This is the lower of two plates, 42.5 mm apart, that form a spraying drone's centre box; 300 a year are needed, and spray reaches them. From its centre, in mm, six arm brackets at 0°, 60° and so on have M3 screws at radii 155, 176, 197 and 218, 17.5 to either side, and each brings up to 95 N m, while folded arms come in to radius 224.9; M3 spacers stand at radius 178 (30, 150, 210, 330°), and 2 mm walls at radius 197 (30° and every 60°), each with 23 mm tabs 34 either side of its middle. Leg sockets at (±140, ±133) take four M4 at radius 16.5, the first 40° outward from x; M3 screws hold boards at (±42, ±36) and at ±21.5 radially by ±27.5 across about radius 138 at 150°, and a bracket at (−158, −70 ± 8), 2.9 mm tapping screws hold a carrier at (±49.5, 136 ± 6), and cables need 14 mm holes at (−177, ±64) and (−185, −38).

The arms set the load. With the plates' middles 45.5 mm apart, 95 N m becomes 2.1 kN in the plane of this plate. Eight screws share it, 260 N each, which on 3 mm of thickness is about 29 MPa under an M3 screw. Phenolic laminate sheet bears that, doesn't corrode, and insulates under the boards.

All features go straight through, so the plate is drilled and routed flat, without tooling. The outline is a hexagon 418 mm across flats, which leaves about 11 mm of laminate outside the wall slots. Its corners are clipped to 448 mm across: that clears the folded arms by 0.9 mm and still leaves 4.3 mm outside the outermost bracket holes.

The wall slots are 25 × 2.2 mm with round ends, as the cutter leaves them, and give the tabs 0.2 mm of play. Screw holes are plain clearance, 3.4 and 4.5 mm; no thread is cut in the laminate.

The part in build123d (millimetres):

```python
"""Bottom plate."""

import math
from build123d import *

CLEAR = {2.5: 2.9, 3: 3.4, 4: 4.5, 5: 5.5}
DECK_Z, PLATE_T, BOX_H = 717, 3, 42.5
CEILING_Z = DECK_Z - PLATE_T
FLOOR_Z = CEILING_Z - BOX_H
BELLY_Z = FLOOR_Z - PLATE_T
PLATE_FLAT, PLATE_CORNER = 209, 224
WALL_AT = 197
WALL_T = 2
TAB_AT = 34
TAB_L = 23
TAB_PLAY = 0.2
SPACER_R = 178
SPACER_ANGLES = (30, 150, 210, 330)
LEAD_HOLE, AERIAL_HOLE, LEAD_HOLE_D = (-177, 64), (-185, -38), 14  # beside the left arm
SOCKET_Y = 136
CARRIER_SCREWS = [(x, y) for x in (-49.5, 49.5) for y in (-6, 6)]
ARMS = range(6)
PIVOT_R = 238
PIVOT_Z = FLOOR_Z - 0.9
BRACKET_SCREWS = [(-20 - 21 * i, y) for i in range(4) for y in (-17.5, 17.5)]
LEG_AT = (140, 133)
LEG_SPLAY = 40
LEG_FLANGE_T = 5
LEG_SCREW_R = 16.5
LEG_TOP = BELLY_Z - LEG_FLANGE_T
INTERFACE_AT = (-170, -70)
ANGLE_SCREWS = [(12, -8), (12, 8)]
BOARD_LIFT = 5
BOARD_Z = FLOOR_Z + BOARD_LIFT
POWER_BOARD_HOLES = [(x, y) for x in (-42, 42) for y in (-36, 36)]
SPRAY_BOARD_AT = (150, 138)
SPRAY_BOARD_HOLES = [(x, y) for x in (-21.5, 21.5) for y in (-27.5, 27.5)]


def polar(r, angle):
    return (r * math.cos(math.radians(angle)), r * math.sin(math.radians(angle)))


def ring(r, count, start=0):
    return [polar(r, start + 360 * i / count) for i in range(count)]


def point(frame, *xyz):
    return [round(v, 3) for v in (frame * Pos(*xyz)).position]


HINGES = [Rot(0, 0, 60 * k) * Pos(PIVOT_R, 0, PIVOT_Z) for k in ARMS]
CORNERS = [(1, 1), (-1, 1), (-1, -1), (1, -1)]
SPLAYS = [LEG_SPLAY, 180 - LEG_SPLAY, 180 + LEG_SPLAY, -LEG_SPLAY]
LEGS = [Pos(sx * LEG_AT[0], sy * LEG_AT[1], LEG_TOP) * Rot(0, 0, a) for (sx, sy), a in zip(CORNERS, SPLAYS)]
SPRAY = Rot(0, 0, SPRAY_BOARD_AT[0]) * Pos(SPRAY_BOARD_AT[1], 0, BOARD_Z)
ANGLE = Pos(*INTERFACE_AT, BELLY_Z)
DECK_SCREWS = [tuple(point(f, x, y, 0)[:2]) for f in HINGES for x, y in BRACKET_SCREWS]
DECK_SCREWS += [polar(SPACER_R, a) for a in SPACER_ANGLES]
LEG_SCREWS = [tuple(point(f, x, y, 0)[:2]) for f in LEGS for x, y in ring(LEG_SCREW_R, 4)]
BOARD_SCREWS = POWER_BOARD_HOLES + [tuple(point(SPRAY, x, y, 0)[:2]) for x, y in SPRAY_BOARD_HOLES]
LEAD_HOLES = [LEAD_HOLE, (LEAD_HOLE[0], -LEAD_HOLE[1]), AERIAL_HOLE]


def clipped_hexagon(flat, corner, turn=0):
    with BuildSketch() as outline:
        RegularPolygon(flat, 6, major_radius=False, rotation=turn)
        RegularPolygon(corner, 6, major_radius=False, rotation=turn + 30, mode=Mode.INTERSECT)
    return outline.sketch


def box_plate():
    """What both plates share: the outline, the walls' slots and the holes over brackets and spacers."""
    outline = clipped_hexagon(PLATE_FLAT, PLATE_CORNER)
    with BuildSketch() as plate:
        add(outline)
        with PolarLocations(WALL_AT, 6, 30), Locations((0, -TAB_AT), (0, TAB_AT)):
            SlotOverall(TAB_L + WALL_T, WALL_T + TAB_PLAY, rotation=90, mode=Mode.SUBTRACT)
        with Locations(*DECK_SCREWS):
            Circle(CLEAR[3] / 2, mode=Mode.SUBTRACT)
    return plate.sketch


with BuildPart() as plate:
    extrude(box_plate(), PLATE_T)
    with BuildSketch():
        with Locations(*LEG_SCREWS):
            Circle(CLEAR[4] / 2)
        with Locations(*BOARD_SCREWS, *[tuple(point(ANGLE, x, y, 0)[:2]) for x, y in ANGLE_SCREWS]):
            Circle(CLEAR[3] / 2)
        with Locations((0, SOCKET_Y)), Locations(*CARRIER_SCREWS):
            Circle(CLEAR[3] / 2)
        with Locations(*LEAD_HOLES):
            Circle(LEAD_HOLE_D / 2)
    extrude(amount=PLATE_T, mode=Mode.SUBTRACT)

result = plate.part
```
